One shaft carries a servo motor's rotor, drives the machine and turns the encoder. Datum: mounting face, z rearward positive.

- Machine end: plain 22 h6 to z −55, M8 end thread 19 mm deep.
- Seal lip: 25 mm nominal, z −4 to 3.
- Bearing 6205, z 7 to 22, with a 25 × 1.2 retaining ring in front.
- Rotor core, bore 30 mm, z 50 to 140, on an 8 × 7 × 80 key, with a 5 mm aluminium ring at each end; all go on from the rear against a stop. The core slides; the rings, bore 29.9 mm, are shrunk on.
- Bearing 6203, z 170.5 to 182.5, fitted from the rear.
- Encoder: cone 9 mm at 1:10, z 192 to 202, drawn on by an M4 screw that reaches 8 mm in.
- Loads: 600 N across at z −27.5, 200 N inward, 15 N m, 3,600 rpm.
- Assembly: up to 6.6 kN pressed on the rear end, clear of the cone.
- 10,000 a year.

All but the keyway is round, on one axis, so the shaft is turned from C45 bar and its seats are ground between centres. C45 also lets the seal's track be induction hardened.

To hold the front end for that grinding, its M8 hole opens in a 60° countersink, 12.2 mm wide at the end face and 3.6 mm deep. With only a 90° chamfer, 9 mm wide, a 60° centre would bear on the thread's edge; the countersink gives it a plain seat from 12.2 down to 8 mm. The thread runs on from there to its 19 mm. The rear end has its own 60° centre.

Diameters step so that each part passes the seats before its own. From the front, the 6205 slides over the 22 mm end and the 24.95 mm seal track to its 25.01 mm seat. From the rear come the core, on 29.97 mm, and the 6203, on 17.01 mm. A 33 mm collar from z 22 to 45 stops both the front bearing and the rotor.

In service the stress is highest near the front bearing: at the 23.9 mm ring groove, 20.7 N m of bending and 15 N m of torsion give about 18 MPa before the notch effect.

The 14 mm neck ahead of the cone leaves a shoulder of about 68 mm² for the press; 6.6 kN puts 97 MPa on it and nothing on the cone.

The model, in build123d:

```python
"""Shaft."""

import functools
import math
from build123d import *

LEAD_IN = 0.5
FLANGE_T = 12
WEB_T = 4
FRONT_BEARING, REAR_BEARING = (25, 52, 15, 33.6), (17, 40, 12, 24.4)
FRONT_BEARING_AT = 7
JOURNAL_TIGHT = 0.01
SHAFT_RING_T = 1.2
SHAFT_GROOVE_D = 23.9
SHAFT_GROOVE_W = 1.3
WAVE_H = 2
SHIM_T = 0.5
HOUSING_L = 167
HOUSING_END = FLANGE_T + HOUSING_L
STACK_AT, LAMINATION_T, LAMINATIONS = 50, 0.5, 180
STACK_L = LAMINATIONS * LAMINATION_T
STACK_END = STACK_AT + STACK_L
ROW_L = STACK_L / 2
CORE_BORE = 30
CORE_PLAY = 0.03  # the two stacks slide on over the key, and retaining compound takes up the play
KEY_W = 8
KEY_H = 7
KEY_L = 80
KEY_DEPTH = 4
BALANCE_T = 5
SHAFT_D, SHAFT_OUT, SHOULDER_AT, TRACK_D, TIP_CHAMFER = 22, 55, -6, 24.95, 0.8
END_THREAD, END_THREAD_L, END_DRILL, END_DRILL_L, END_SINK = 8, 19, 6.8, 25, 12.2  # the sink is a 60 degree centre, for grinding
COLLAR_D, REAR_SHOULDER_D, NECK_D = 33, 22, 14
TAPER_D, TAPER, TAPER_L, TAPER_FREE = 9, 10, 10, 1  # the encoder's standard cone, 9 at 1:10; it stays free at both ends
CENTRE_D, CENTRE_THREAD = 5, 9.5  # the M4 centre hole in the rear end
SHIELD_T = 10
SHIELD_END = HOUSING_END + SHIELD_T
WAVE_AT = SHIELD_END - WEB_T - WAVE_H
REAR_BEARING_AT = WAVE_AT - SHIM_T - REAR_BEARING[2]
ENCODER_Z = 3
HUB_AT = SHIELD_END + ENCODER_Z
SHAFT_END = HUB_AT + TAPER_L
PITCH = {3: 0.5, 4: 0.7, 8: 1.25}


def lean(depth, angle):
    return depth * math.tan(math.radians(angle))


def outline(*corners, plane=Plane.XY):
    """A face from corners (x, y) or (x, y, rounding)."""
    with BuildSketch(plane) as face:
        Polygon(*[c[:2] for c in corners], align=None)
        for x, y, *rounding in corners:
            if rounding:
                fillet(face.vertices().sort_by_distance((x, y, 0))[0], rounding[0])
    return face.sketch


def half_section(*corners):
    """A face to revolve about z, from corners (radius, z) or (radius, z, rounding)."""
    return outline(*corners, plane=Plane.XZ)


def tube_section(bore, outside, length, edge=0.3, z=0):
    """The half section of a ring with four chamfers."""
    a, b, top = bore / 2, outside / 2, z + length
    return half_section((a + edge, z), (b - edge, z), (b, z + edge), (b, top - edge), (b - edge, top), (a + edge, top), (a, top - edge), (a, z + edge))


def tapped_depth(d, thread):
    """How deep the tap drill's full diameter goes under a blind thread."""
    return thread + 2 * PITCH[d]


def tapped_section(d, thread):
    """A blind tapped hole that runs down from z = 0, with its drill's point."""
    r, depth = (d - PITCH[d]) / 2, tapped_depth(d, thread)
    return half_section((0, 0), (d / 2, 0), (d / 2, -thread), (r, -thread), (r, -depth), (0, -depth - lean(r, 20)))


@functools.cache
def tapped_hole(d, thread):
    with BuildPart() as hole:
        revolve(tapped_section(d, thread), Axis.Z)
    return hole.part


def shaft_steps():
    """The shaft's diameters from the tip rearward, each as (diameter, station where it ends)."""
    return [(SHAFT_D, SHOULDER_AT), (TRACK_D, FRONT_BEARING_AT - SHAFT_RING_T - 0.1), (FRONT_BEARING[0] + JOURNAL_TIGHT, FRONT_BEARING_AT + FRONT_BEARING[2]),
            (COLLAR_D, STACK_AT - BALANCE_T), (CORE_BORE - CORE_PLAY, STACK_END + BALANCE_T + 1), (REAR_SHOULDER_D, REAR_BEARING_AT),
            (REAR_BEARING[0] + JOURNAL_TIGHT, REAR_BEARING_AT + REAR_BEARING[2] + 1), (NECK_D, HUB_AT - TAPER_FREE)]


def cone_r(station):
    """The radius of the encoder's cone."""
    return (TAPER_D - (station - HUB_AT) / TAPER) / 2


def shaft_corners():
    """The shaft's outline as (radius, station), with a chamfer on each outer edge."""
    steps = shaft_steps()
    corners = [(SHAFT_D / 2 - TIP_CHAMFER, -SHAFT_OUT), (SHAFT_D / 2, TIP_CHAMFER - SHAFT_OUT)]
    for (d, z), (following, _) in zip(steps, steps[1:] + [(2 * cone_r(steps[-1][1]), 0)]):
        r, next_r = d / 2, following / 2
        if abs(next_r - r) < LEAD_IN:
            corners += [(r, z), (next_r, z)]
        elif next_r > r:
            corners += [(r, z), (next_r - LEAD_IN, z), (next_r, z + LEAD_IN)]
        else:
            corners += [(r, z - LEAD_IN), (r - LEAD_IN, z), (next_r, z)]
    return corners + [(cone_r(SHAFT_END - LEAD_IN), SHAFT_END - LEAD_IN), (cone_r(SHAFT_END) - LEAD_IN, SHAFT_END), (0, SHAFT_END)]


tip, drill_r, centre_hole = -SHAFT_OUT, END_DRILL / 2, tapped_hole(4, CENTRE_THREAD)
with BuildPart() as shaft:
    revolve(half_section((0, tip), *shaft_corners()), Axis.Z)
    revolve(half_section(
        (0, tip), (END_SINK / 2, tip), (END_THREAD / 2, tip + lean((END_SINK - END_THREAD) / 2, 60)), (END_THREAD / 2, tip + END_THREAD_L), (drill_r, tip + END_THREAD_L),
        (drill_r, tip + END_DRILL_L), (0, tip + END_DRILL_L + lean(drill_r, 20))), Axis.Z, mode=Mode.SUBTRACT)
    revolve(half_section((0, SHAFT_END), (CENTRE_D / 2, SHAFT_END), (0, SHAFT_END - lean(CENTRE_D / 2, 60))), Axis.Z, mode=Mode.SUBTRACT)
    with Locations((0, 0, SHAFT_END)):
        add(centre_hole, mode=Mode.SUBTRACT)
    revolve(tube_section(SHAFT_GROOVE_D, COLLAR_D, SHAFT_GROOVE_W, 0.01, FRONT_BEARING_AT - SHAFT_GROOVE_W), Axis.Z, mode=Mode.SUBTRACT)
    with BuildSketch(Plane(origin=(0, CORE_BORE / 2 - KEY_DEPTH, STACK_AT + ROW_L), x_dir=(0, 0, 1), z_dir=(0, 1, 0))):
        SlotOverall(KEY_L, KEY_W)
    extrude(amount=KEY_H, mode=Mode.SUBTRACT)

result = shaft.part
```
